Two of these plates, with inner faces 64 mm apart, form the shin of a seated robot. Eight are needed a year. Datum: knee axis; y back, z up, shin upright.

- A knee block between the plates has M5 threads at (0, −49), (28, −49) and (14, −66).
- The thigh's two plates turn about the knee axis in the same layers as these; their round ends have a radius of 29 mm.
- Two cross bars have M4 threads, 7.5 mm above and below (62, −140) and (68, −342).
- The ankle shaft, 14.98 mm, lies at (85, −432) and is slid in by hand.
- A 6 mm pin at (107, −324) holds the ankle's actuator, which pushes with 900 N at peak, shared by both plates.
- A foot hangs below; someone may push it sideways with 100 N, 476 mm under the knee axis.
- A body shell surrounds the shin. At z −350 it leaves y 42 to 120.
- The knee's motor lifts this weight, so keep it low.

It is a flat piece with accurate holes: 5 mm 6061-T6, cut by laser, with the fits made afterwards in a jig. One shape serves both sides of both legs.

The outline is a belt round the points that carry load: the knee's screws, the ankle with 22 mm of radius, and the actuator's pin with 12. At z −350 it spans about y 45 to 116, inside the shell. Its top edge lies 39 mm under the knee axis, 10 mm clear of the thigh's plates.

Each plate takes 450 N at the pin, 450 / (6 x 4.4) = 17 MPa on the hole between its lead-ins. A sideways push gives about 43 N m at the knee's screws, which the pair carries as roughly 620 N in each plate, 69 mm between middles.

Three long windows, 40, 54 and 30 mm wide, take out weight between the fixings. The shaft's hole is 15.02 mm and the pin's 6.02, so both slide in by hand.

The part in CadQuery (millimetres):

```python
"""Shin plate."""

import math
import cadquery as cq

ANKLE_Y, ANKLE_Z = 85, -432  # from the knee
CLEAR = {2: 2.4, 2.5: 2.9, 3: 3.4, 4: 4.5, 5: 5.5, 6: 6.6, 8: 9}
LEAD_IN = 0.5
SLIDE = 0.02
PIN_LEAD_IN = 0.3


def both(v):
    return (v, -v)


def belt(plane, *discs):
    """An outline bounded as by a belt round discs (u, v, radius), listed anticlockwise. A radius of 0 is a corner; a negative one is a hollow."""
    runs = []
    for (u, v, r), (p, q, s) in zip(discs, discs[1:] + discs[:1]):
        out = math.atan2(q - v, p - u) - math.acos((r - s) / math.hypot(p - u, q - v))
        c, d = math.cos(out), math.sin(out)
        runs.append(((u + r * c, v + r * d), (p + s * c, q + s * d)))
    outline = cq.Workplane(plane).moveTo(*runs[0][0])
    for (_, b), (c, _) in zip(runs, runs[1:] + runs[:1]):
        outline = outline.lineTo(*b)
        if math.dist(b, c) > 1e-6:
            outline = outline.tangentArcPoint(c, relative=False)
    return outline.close()


def drill(plate, points, d):
    return plate.pushPoints(points).circle(d / 2).cutBlind(PLATE_T)


def seat(plate, points, d, lead=LEAD_IN):
    """A reamed or bored seat with a lead-in at each mouth."""
    return (
        drill(plate, points, d)
        .edges("%CIRCLE")
        .filter(lambda e: abs(e.radius() - d / 2) < 1e-4)
        .chamfer(lead)
    )


def pin_hole(plate, points, d):
    """A reamed hole that a pin of diameter d slides into."""
    return seat(plate, points, d + SLIDE, lead=PIN_LEAD_IN)


BEARINGS = {"6800": (10, 19, 5, 12.9, 0, 0), "6903": (17, 30, 7, 21.2, 0, 0), "F6902": (15, 28, 7, 19.2, 30.5, 1.5), "F6801": (12, 21, 5, 14.9, 23, 1)}
ACTUATORS = {"Large actuator": (10, 11, 14, 26, 14, 30, 30, 36, 150, 120, 172, 75), "Small actuator": (6, 6, 8, 16, 8, 20, 19, 20, 76, 78, 86, 45)}
PLATE_T = 5
PIVOTS = {"Large": ("F6902", 32, 8, (24, 2)), "Small": ("F6801", 23, 6, (18, 1.6))}
TIE_SCREW_Z = 7.5


def shaft_d(size):
    return BEARINGS[PIVOTS[size][0]][0] - SLIDE


def shaft_hole(size):
    return shaft_d(size) + 2 * SLIDE


def tie_holes(ties):
    return [(y, z + dz) for y, z in ties for dz in both(TIE_SCREW_Z)]


SHIN_TIES = [(62, -140), (68, -342)]
SHIN_SCREWS = [(0, -49), (28, -49), (14, -66)]
ANKLE_ANCHOR = (ANKLE_Y + 22, ANKLE_Z + 108)


def make_shin_plate():
    plate = belt("YZ", (-2, -49, 10), (14, -140, 14), (ANKLE_Y, ANKLE_Z, 22), (*ANKLE_ANCHOR, 12), (62, -125, 14), (30, -49, 10)).extrude(PLATE_T)
    plate = seat(plate, [(ANKLE_Y, ANKLE_Z)], shaft_hole("Large"))
    plate = drill(plate, SHIN_SCREWS, CLEAR[5])
    plate = drill(plate, tie_holes(SHIN_TIES), CLEAR[4])
    plate = pin_hole(plate, [ANKLE_ANCHOR], ACTUATORS["Small actuator"][0])
    # Slots that lighten the plate, each from one centre to another.
    for (a, b), width in ((((26, -96), (31, -128)), 40), (((50, -190), (70, -286)), 54), (((86, -370), (86, -392)), 30)):
        plate = plate.cut(belt("YZ", (*a, width / 2), (*b, width / 2)).extrude(PLATE_T))
    return plate


result = make_shin_plate()
```
